The roof closes an exhausted wet bench, a welded polypropylene shell with acid vapour inside. Sizes are in mm from the middle of the roof's front edge, y rearward.
- Cheeks 1276 apart take its ends in rebates 3 deep, 12 high.
- Upright walls meet it from below at y 484 to 496 and 722 to 734, a stiffening board at y 44 to 56, from x -555 to 555.
- Exhaust leaves between those walls by a 200 duct collar.
- The front part covers a dry control header. A fan (bore 114, screws 105 square) blows in 100 m³/h of room air. That air and a buzzer's sound must get out upward.
- A pressure switch needs a 12 hose gland and an M5 port to the room.
- Four fascia hinges hang below at x ±195 and ±585, each by two M5 screws 36 apart at y 27. Each bracket is 60 wide and passes on 4 N m.
- 40 a year.

Acid vapour and a welded polypropylene shell ask for the same plastic, so the roof is routed from 12 mm PP sheet. At 1282 × 734 mm it enters each cheek's rebate by 3 mm.

The 200 mm hole for the collar lies at y 609, midway between the two rear walls.

I put the fan's opening on the right, at x 440, and six slots of 180 × 10 mm on the left, about x -460, so that the air crosses the header. The slots have about 6 × 180 × 10 = 10,800 mm², which 100 m³/h passes at 2.6 m/s.

The hinge screws go through 5.5 mm holes. Those of the inner hinges lie 17 mm ahead of the stiffening board; the outer brackets lie past its ends, and have the welded cheek 23 mm beside them instead. Even if only the 60 mm over a bracket carried its 4 N m, less two holes, the stress would be 4000 / (49 × 12² / 6) = 3.4 MPa.

The gland's hole is plain, for welding. The room port is tapped M5 straight into the sheet.

The part in OpenSCAD (millimetres):

```openscad
// Roof.

$fn = 192;

T = 12;  // white PP sheet
XO = 650;
DEPTH = 1100;
XI = XO - T;
HOUSING = 3;
HOUSED = [-XI - HOUSING, XI + HOUSING];
CORNER = 4;
HEAD_Y = 366;
// the header's heat and the buzzer's sound leave by the roof
VENT = [180, 10];
VENT_X = -460;
VENT_Y = [460 : 24 : 580];
FAN_AT = [440, 600];
FAN = [120, 114, 25];
FAN_PITCH = 105;
PANE_T = 6;
HINGE_X = [-585, -195, 195, 585];
HINGE_HOLES = [-18, 18];
HINGE_REACH = 30;
FASCIA_AXIS_Y = HEAD_Y - PANE_T / 2;
DUCT = [0, 975];
DUCT_D = 200;
DRAUGHT_GLAND = [-200, 770];
ROOM_TAP = [-200, 700];  // the exhaust switch compares with the room, as the fan keeps the header above that

BRACKET_SCREWS = [for (x = HINGE_X, step = HINGE_HOLES) [x + step, FASCIA_AXIS_Y + HINGE_REACH]];
FAN_SCREWS = [for (x = [-1, 1], y = [-1, 1]) [x, y] * FAN_PITCH / 2];

module holes(d, points) {
    for (p = points)
        translate(p) circle(d = d);
}

module window(size, r) {
    offset(r = r)
        square([size[0] - 2 * r, size[1] - 2 * r], center = true);
}

// The bench's sizes, with the board lying flat, its corner at the origin
translate([-HOUSED[0], -HEAD_Y, 0])
    linear_extrude(height = T)
        difference() {
            translate([HOUSED[0], HEAD_Y])
                square([HOUSED[1] - HOUSED[0], DEPTH - HEAD_Y]);

            for (y = VENT_Y)
                translate([VENT_X, y]) window(VENT, CORNER);

            holes(DUCT_D, [DUCT]);
            holes(12, [DRAUGHT_GLAND]);
            holes(5, [ROOM_TAP]);
            holes(5.5, BRACKET_SCREWS);
            holes(FAN[1], [FAN_AT]);
            translate(FAN_AT) holes(4.5, FAN_SCREWS);
        }
```
